Two per robot, 2,000 a year: the upper abutment of a wheel's suspension spring. Heights are from the top end of a fixed upright rod, 10 mm in diameter, with an M5 thread in its end.

The spring stands round the rod. It is 36 mm outside, of 2.5 mm wire, and its upper end has to be held at +20, in line with the rod. A rubber buffer of 24 mm diameter sits on the rod with its top face at 0, inside the spring, and needs a firm backing over its whole face. When the wheel is pushed fully up, spring and buffer together press upward with 350 N. The spring must be able to come off upward for service. The place is under the covers, dusty but dry.

Everything is round and on one axis, so I turn it from 6061 bar and drill it in the same chucking.

From the bottom, a 24 mm stem stands on the rod and backs the buffer's face, all but a 0.4 mm chamfer at the edge. Above it a short step of 30.4 mm enters the spring, whose inside is 31 mm, and keeps it in line. A flange of 39 mm, 3 mm thick, takes the spring's end. Stem and step are 20 mm long together, which sets the spring's height, and the stem leaves the coils free.

One M5 screw through a 5.5 mm bore holds it to the rod. The 350 N on the screw's 14.2 mm2 are 25 MPa. Without that screw, cap and spring lift off.

The model, in build123d:

```python
"""Spring cap. z = 0 is the flange's underside, where the spring ends: 20 above the rod's top end."""

from build123d import *

CLEAR = {2.2: 2.4, 2.5: 2.9, 2.9: 3.4, 3: 3.4, 4: 4.5, 5: 5.5, 6: 6.6}  # ISO 273 holes
CHARGE_BLOCK = (100, 20, 34)
CHASSIS_Z = 64
CHASSIS_T = 6
FLOOR = CHASSIS_Z + CHASSIS_T
ELBOW_D = 38
NECK_TOP = 1283
WHEEL_D = 140
AXLE_FLAT = 7
AXLE_Z = WHEEL_D / 2
SEAT_H = 20
TONGUE_Z = AXLE_Z + AXLE_FLAT + SEAT_H
PIVOT_D = 8
PIVOT_W = 44
BUSH_D, BUSH_BORE, BUSH_L, BUSH_FLANGE = 12, 8.1, 12, 2.7  # pressing in closes the bore by 0.06
TONGUE_T = 6
SPRING_SEAT = (37, 1.5)
SPRING_D = 36
SPRING_WIRE = 2.5
SPRING_L = 36
ROD_D = 10
ROD_L = 47.5
SPRING_Z = TONGUE_Z + TONGUE_T - SPRING_SEAT[1]
BUFFER_D = 24
DECK_Z = 168
POST_D = 20
BEAM_X = 130
BEAM_T = 5
BRIDGE_Z = 1203
SHOULDER_BEARING, NECK_BEARING, NOD_BEARING = (15, 28, 7, 19.2), (20, 32, 7, 23.8), (8, 16, 5, 10.6)  # 6902, 6804, 688
HOUSING_END = 180
HOUSING_LIP = 5
BARREL_D, FLANGE_D = 54, 72  # of the shoulder and neck housings
SPIGOT_D = 52
SPIGOT_X = 121.5
INNER_RACE = 125
SPIGOT_PLAY = 0.1
SERVO_X = 70
MOUNT_D = 58
MOUNT_FLOOR = 5
MOUNT_FLANGE = 6
SHAFT = (96, 189.5)
SHAFT_FLANGE = 9
SHAFT_CLIP = 117
ELBOW = (211.5, 234.5)
BELT_Z = 1190
NECK_LIP = 4
SPINDLE = (1172, 1297)
SPINDLE_BORE = 14
YOKE_X = 32
CHEEK_X = 41
HUB_FLANGE = 4.5
NOD_STOP = (10, 8)
FIT = 0.01
EAR_X = BEAM_X - BEAM_T
CAP_STEM, POST_L = SPRING_Z + SPRING_L - FLOOR - ROD_L, DECK_Z - FLOOR
OUTER_RACE, UPPER_RACE = HOUSING_END - HOUSING_LIP, NECK_TOP - NECK_LIP  # where the far bearings end
SHAFT_NECK, SPINDLE_NECK = SHAFT[1] - SHAFT_FLANGE, SPINDLE[1] - SHAFT_FLANGE
EDGE = 0.4  # lead-in at every end
TURNED = {
    "deck_post": ([(POST_D, 0, POST_L)], []),
    "spring_rod": ([(ROD_D, 0, ROD_L)], []),
    "spring_cap": ([(BUFFER_D, -CAP_STEM, -3), (SPRING_D - 2 * SPRING_WIRE - 0.6, -3, 0), (SPRING_D + 3, 0, 3)], [(CLEAR[5], -CAP_STEM, 3)]),
    "pivot_pin": ([(PIVOT_D - 0.05, -PIVOT_W - 4, 0), (12, 0, 3)], []),
    "pivot_bush": ([(BUSH_D + 0.06, -BUSH_L, 0), (16, 0, BUSH_FLANGE)], [(BUSH_BORE, -BUSH_L, BUSH_FLANGE)]),
    "charging_contact": ([(5, -CHARGE_BLOCK[1] - 12, 0), (20, 0, 4)], []),
    "shoulder_housing": ([(SPIGOT_D - SPIGOT_PLAY, SPIGOT_X, BEAM_X), (FLANGE_D, BEAM_X, BEAM_X + 5), (BARREL_D, BEAM_X + 5, HOUSING_END)],
                         [(SHOULDER_BEARING[1], SPIGOT_X, OUTER_RACE), (24, OUTER_RACE, HOUSING_END)]),
    "servo_mount": ([(MOUNT_D, SERVO_X, EAR_X - MOUNT_FLANGE), (FLANGE_D, EAR_X - MOUNT_FLANGE, EAR_X)],
                    [(16, SERVO_X, SERVO_X + MOUNT_FLOOR), (SPIGOT_D, SERVO_X + MOUNT_FLOOR, EAR_X)]),
    "shoulder_sleeve": ([(SHOULDER_BEARING[1] - 0.2, INNER_RACE + 7, OUTER_RACE - 7)], [(24, INNER_RACE + 7, OUTER_RACE - 7)]),
    "shoulder_inner_sleeve": ([(18.5, INNER_RACE + 7, OUTER_RACE - 7)], [(SHOULDER_BEARING[0] + 0.2, INNER_RACE + 7, OUTER_RACE - 7)]),
    "shoulder_shaft": ([(SHOULDER_BEARING[0] - FIT, SHAFT[0], OUTER_RACE), (18, OUTER_RACE, SHAFT_NECK), (BARREL_D, SHAFT_NECK, SHAFT[1])],
                       [(8, *SHAFT)]),
    "shoulder_spacer": ([(17.5, SHAFT_CLIP, INNER_RACE)], [(SHOULDER_BEARING[0] + 0.1, SHAFT_CLIP, INNER_RACE)]),
    "elbow_boss": ([(ELBOW_D, *ELBOW)], [(12, *ELBOW)]),
    "neck_housing": ([(FLANGE_D, BRIDGE_Z, BRIDGE_Z + 5), (BARREL_D, BRIDGE_Z + 5, NECK_TOP)],
                     [(NECK_BEARING[1], BRIDGE_Z, UPPER_RACE), (28, UPPER_RACE, NECK_TOP)]),
    "neck_sleeve": ([(NECK_BEARING[1] - 0.2, BRIDGE_Z + 7, UPPER_RACE - 7)], [(28, BRIDGE_Z + 7, UPPER_RACE - 7)]),
    "neck_inner_sleeve": ([(23.5, BRIDGE_Z + 7, UPPER_RACE - 7)], [(NECK_BEARING[0] + 0.2, BRIDGE_Z + 7, UPPER_RACE - 7)]),
    "neck_spindle": ([(NECK_BEARING[0] - FIT, SPINDLE[0], UPPER_RACE), (23, UPPER_RACE, SPINDLE_NECK), (BARREL_D, SPINDLE_NECK, SPINDLE[1])],
                     [(SPINDLE_BORE, *SPINDLE)]),
    "neck_spacer": ([(23.5, BELT_Z + 6, BRIDGE_Z)], [(NECK_BEARING[0] + 0.1, BELT_Z + 6, BRIDGE_Z)]),
    "nod_stop": ([(NOD_STOP[0], 0, NOD_STOP[1])], [(CLEAR[5], 0, NOD_STOP[1])]),
    "nod_pin": ([(NOD_BEARING[0] - FIT, YOKE_X - 1, YOKE_X + 5), (10, YOKE_X + 5, CHEEK_X), (29, CHEEK_X, CHEEK_X + HUB_FLANGE)], []),
}


def turned(name):
    """Feature: the stepped outline and bore of that name, revolved about z, with a chamfer at each end."""
    outside, inside = TURNED[name]
    steps = lambda rows: [(d / 2, z) for d, *ends in rows for z in ends]
    low, high = outside[0][1], outside[-1][2]
    with BuildSketch(Plane.XZ) as profile:
        Polygon(*steps(outside), *reversed(steps(inside or [(0, low, high)])), align=None)
        chamfer([v for v in profile.vertices() if v.X > 1 and min(v.Y - low, high - v.Y) < 0.01], EDGE)
    revolve(profile.sketch, Axis.Z)


name = "spring_cap"

with BuildPart() as piece:
    turned(name)

result = piece.part
```
